A robot pushes two charging contacts out of its side. I need the arm that carries them; 200 a year. It lives behind a wiping seal, but wet air gets in.

Heights are from the mounting plate, lengths from the middle of the rail carriage.

- Carriage: top at 13, four M3 threads on a 20 mm square.
- Lead nut: 27 behind, axis at 38. Its flange has two M3 threads 16 apart, and its neck is 10.2 across. The 8 mm screw runs forward above the carriage.
- Contact block: its back is 210 ahead, with the 2 mm end wall of a sleeve behind it; two M4 screws at 28 and 41 hold both. The contacts are some 25 further on. Their live studs stand 22 to each side at 31 high, with nuts 8 across, and reach up to 13 behind the end wall; the arm must not touch them.
- That sleeve covers the front 100 mm; its inside is 60.6 wide, from 12.7 to 49.3 high.

The screw can push with 180 N if the arm jams. Pressed down at the contacts with 50 N, the arm itself may bend by 0.5 mm at most.

Stiffness picks the metal. The arm is a channel 40 wide with 16 high sides, 3 thick, whose section, with its round corners, has I ≈ 4,000 mm⁴. With 50 N at 235 mm it drops 50 × 235³ / (3 × 193,000 × 4,000) = 0.28 mm in steel; aluminium would drop 0.8 mm. Stainless 304 also needs no coat in the damp.

One laser-cut blank with four bends makes it all. The floor sits on the carriage, and its two ends stand up: the heel for the lead nut, the toe for the contact block. The open corners leave the heel's bend 26 wide. In a jam, 180 N acts 23.5 above the middle of the floor sheet, so the heel's root sees 180 × 23.5 / (26 × 3² / 6) = 108 MPa, about half of the yield strength of 304.

The toe stops at 48 high, inside the sleeve. Both ends taper to 24 at the top, and the sides end in 45° slopes. This keeps the steel 1.9 mm off the contacts' live nuts.

The sleeve's bottom runs only 0.3 under the floor, for 98 mm. A toe that leans out by more than 0.3 / 98, or 0.17°, jams it there, and a press brake holds only about 0.5°. So the toe's front is milled after folding, square to the floor within 0.03 over its 28 mm flat, in the clamping that drills its two holes. Over 98 mm that comes to 0.1, and leaves the sleeve 0.2. The cut takes up to 28 × tan 0.5° = 0.24 mm. In a jam the 2.7 mm left at the toe's root sees 180 × 16.5 / (26 × 2.7² / 6) = 94 MPa, less than the heel's.

A 10.4 hole in the heel passes the nut's neck and the screw. The small holes lie near bends, so they are drilled after folding.

The part in CadQuery (millimetres):

```python
"""Charge arm. A channel whose ends stand up: the heel for the lead nut, the toe for the contacts.
The mounting plate's top is at z = 186, the middle of the carriage at x = 5, y = 465; ahead is -x."""

import math
import cadquery as cq

CLEAR = {2: 2.4, 3: 3.4, 4: 4.5, 5: 5.5, 6: 6.6, 8: 9}
SILL_Z = 186
RAIL_Y = 465
CARRIAGE_X = 5
CARRIAGE_TOP = 13
CARRIAGE_HOLES = 20
ARM_T, ARM_W, ARM_SIDE, ARM_END_W, ARM_HEEL, ARM_TOE, ARM_TOP = 3, 40, 16, 24, 32, -203, 238
LEAD_Z = 224
CONTACT_Z = 217
BEND = ARM_T + ARM_T + 1  # outer radius of the folds


def about(half, middle=0):
    return middle - half, middle + half


z, (front, rear), inset = SILL_Z + CARRIAGE_TOP, about(ARM_W / 2, RAIL_Y), (ARM_W - ARM_END_W) / 2


def trough(workplane, low, high):
    """Section of the floor with a fold along either side."""
    left, right, top = low + BEND, high - BEND, z + BEND
    outer, inner = BEND * math.sqrt(0.5), (BEND - ARM_T) * math.sqrt(0.5)
    return (
        workplane.moveTo(low, top)
        .threePointArc((left - outer, top - outer), (left, z))
        .lineTo(right, z)
        .threePointArc((right + outer, top - outer), (high, top))
        .lineTo(high - ARM_T, top)
        .threePointArc((right + inner, top - inner), (right, z + ARM_T))
        .lineTo(left, z + ARM_T)
        .threePointArc((left - inner, top - inner), (low + ARM_T, top))
        .close()
    )


def wall(workplane, low, high, height, lean):
    """A flat wall above its fold; lean is how far its ends lean in over the whole height."""
    start = lean * BEND / height
    return (
        workplane.polyline([
            (low + start, z + BEND),
            (high - start, z + BEND),
            (high - lean, z + height),
            (low + lean, z + height),
        ])
        .close()
        .extrude(ARM_T)
    )


# floor and folds
arm = trough(cq.Workplane("XZ", origin=(0, RAIL_Y, 0)), ARM_TOE, ARM_HEEL).extrude(ARM_W / 2 - BEND, both=True)
arm = arm.union(
    trough(cq.Workplane("YZ", origin=(ARM_TOE + BEND, 0, 0)), front, rear).extrude(ARM_HEEL - ARM_TOE - 2 * BEND)
)

# toe, heel and sides
arm = (
    arm.union(wall(cq.Workplane("YZ", origin=(ARM_TOE, 0, 0)), front, rear, ARM_TOP - 4 - z, inset))
    .union(wall(cq.Workplane("YZ", origin=(ARM_HEEL - ARM_T, 0, 0)), front, rear, ARM_TOP - z, inset))
    .union(wall(cq.Workplane("XZ", origin=(0, front + ARM_T, 0)), ARM_TOE, ARM_HEEL, ARM_SIDE, ARM_SIDE))
    .union(wall(cq.Workplane("XZ", origin=(0, rear, 0)), ARM_TOE, ARM_HEEL, ARM_SIDE, ARM_SIDE))
)

arm_screws = (
    cq.Workplane("XY", origin=(CARRIAGE_X, RAIL_Y, z))
    .rarray(CARRIAGE_HOLES, CARRIAGE_HOLES, 2, 2)
    .circle(CLEAR[3] / 2)
    .extrude(ARM_T)
)
lead_nut = (
    cq.Workplane("YZ", origin=(ARM_HEEL - ARM_T, RAIL_Y, LEAD_Z))
    .circle(10.4 / 2)
    .pushPoints([(-8, 0), (8, 0)])
    .circle(CLEAR[3] / 2)
    .extrude(ARM_T)
)
contact_block_screws = (
    cq.Workplane("YZ", origin=(ARM_TOE, RAIL_Y, CONTACT_Z))
    .pushPoints([(0, -3), (0, 10)])
    .circle(CLEAR[4] / 2)
    .extrude(ARM_T)
)
arm = arm.cut(arm_screws).cut(lead_nut)
arm = arm.cut(contact_block_screws)  # drilled in the clamping that mills the toe's front square

result = arm
```
